- Top of a welded pedestal; carries a robot arm, a control box and a screw feeder.
- Datum: the arm's shoulder axis, in the top face.
- Arm base: M10 bolts at (−55, ±102) and (185, ±102), reaching 16 mm below the top face; 8 mm dowels at (−25, 102) and (155, −102).
- Control box: M6 screws at (255, ±100) and (345, ±100).
- Feeder: stands on rubber feet round y = −220. Its screw hose drops at (160, −220) through a rubber sleeve that needs a 44 mm hole.
- Below: 40 mm square tubes along x at y = −305 and 65, welded on, and along y at x = −57.5 and 349.5.
- Skins' inner faces: x = −77.5 and 369.5, y = −378.5 and 138.5.
- Load: 600 N m overturning from the arm, in any direction.
- 200 a year.

The arm's bolts decide the thickness. They reach 16 mm down, and one of them stands over a frame tube, so the plate must hold the whole thread. At 20 mm it leaves 4 mm under the bolt.

Overturning sideways, 600 N m over the 204 mm between bolt rows pulls 1.47 kN on each bolt; lengthwise, over 240 mm, it pulls 1.25 kN. Askew, toward a corner, one bolt takes the most: √(1.47² + 1.25²) = 1.9 kN. The worst one sits between the long tubes, 183 and 147 mm from their faces. Counting 100 mm of width, the bending stress is about 24 MPa, so the plate needs no ribs.

S235 is laser cut to 447 × 517 mm, which fills the skins and lets them be welded to its edge. The holes for base and box are tapped, and the two dowel holes reamed, so the arm returns to the same place after a service. The plate weighs 36 kg, which helps to hold the station down.

The part in FreeCAD (millimetres):

```python
"""Deck. Origin on the shoulder axis, in the top face."""

import FreeCAD as App
import Part
from FreeCAD import Vector

SKIN = 1.5  # sheet of pedestal, box and feeder
DECK_T = 20
PED_FRONT = -79
PED_REAR = 371
PED_Y, PED_W = -120, 520  # middle and width: feeder and arm share the deck
PED_INSIDE = PED_W - 2 * SKIN
DECK_L = PED_REAR - PED_FRONT - 2 * SKIN
DECK_X = (PED_FRONT + PED_REAR) / 2
HOSE_DROP_X = 160
BASE_BOLTS = [(x, y) for x in (-55, 185) for y in (-102, 102)]
BASE_DOWELS = [(-25, 102), (155, -102)]
BASE_DOWEL_D = 8
BOX_PORT_D = 44
BOX_BOLTS = [(x, y) for x in (255, 345) for y in (-100, 100)]
FEEDER_Y = -220


def bars(d, z0, z1, at):
    return [Part.makeCylinder(d / 2, z1 - z0, Vector(x, y, z0)) for x, y in at]


deck = Part.makeBox(DECK_L, PED_INSIDE, DECK_T, Vector(DECK_X - DECK_L / 2, PED_Y - PED_INSIDE / 2, -DECK_T))
deck = deck.makeFillet(1, [e for e in deck.Edges if e.BoundBox.ZLength > DECK_T / 2])

holes = bars(10, -DECK_T, 0, BASE_BOLTS)
holes += bars(BASE_DOWEL_D, -DECK_T, 0, BASE_DOWELS)
holes += bars(6, -DECK_T, 0, BOX_BOLTS)
holes += bars(BOX_PORT_D, -DECK_T, 0, [(HOSE_DROP_X, FEEDER_Y)])
deck = deck.cut(holes)

result = deck
Part.show(result)
```
